In a robot hand, a slider swings two finger roots sideways, each through one of these links, so 400 are needed a year. Each link turns on two shoulder screws, 36 mm apart, whose shoulders are 2.97 mm thick and 1.6 mm long, with 5 mm heads. If a finger is blocked, the drive can push or pull with 200 N through one link. Play at the pins shows at the fingertip as wobble.

A flat strip loaded along its length is enough, so the link is laser-cut from 1.5 mm 304 sheet. The laser's holes aren't accurate enough for a pivot, so both eyes are reamed to 3.0 mm. That leaves 0.03 mm on the shoulders. The sheet's thickness leaves 0.1 mm under the screw heads, so a tight screw doesn't clamp the link.

The eyes are 5.8 mm across, wider than the heads. At the hole 2 × 1.4 × 1.5 mm of steel remains, and 200 N gives 48 MPa there. The shank is 3.6 mm wide and sees 37 MPa.

Pushing is the other case. Euler's formula gives roughly 1,500 N, but that would be 275 MPa in the shank, and 304 yields at about 210 MPa. Johnson's formula, which allows for yielding, puts buckling at roughly 900 N, over four times the load, so the strip needs no rib or bend. Rounded corners of 2 mm lead from shank to eye. Both ends are alike, so it can't be fitted the wrong way round.

CAD program (OpenSCAD, mm):

```openscad
// Spread link.

$fn = 96;

SPREAD_LINK = 36;
SPREAD_LINK_T = 1.5;
EYE_R = 2.9;
SHANK = 1.8;  // half the width between the eyes
FILLET_R = 2;
HOLES = [3, 3];
eps = 0.01;

module link_outline(length, eye, shank) {
    offset(r = -FILLET_R) offset(delta = FILLET_R) {
        for (x = [0, length])
            translate([x, 0]) circle(eye);
        translate([0, -shank]) square([length, 2 * shank]);
    }
}

module flat_link(length, eye, shank, thickness, holes) {
    difference() {
        linear_extrude(thickness) link_outline(length, eye, shank);
        for (i = [0, 1])
            translate([i * length, 0, -eps])
                cylinder(d = holes[i], h = thickness + 2 * eps);
    }
}

flat_link(SPREAD_LINK, EYE_R, SHANK, SPREAD_LINK_T, HOLES);
```
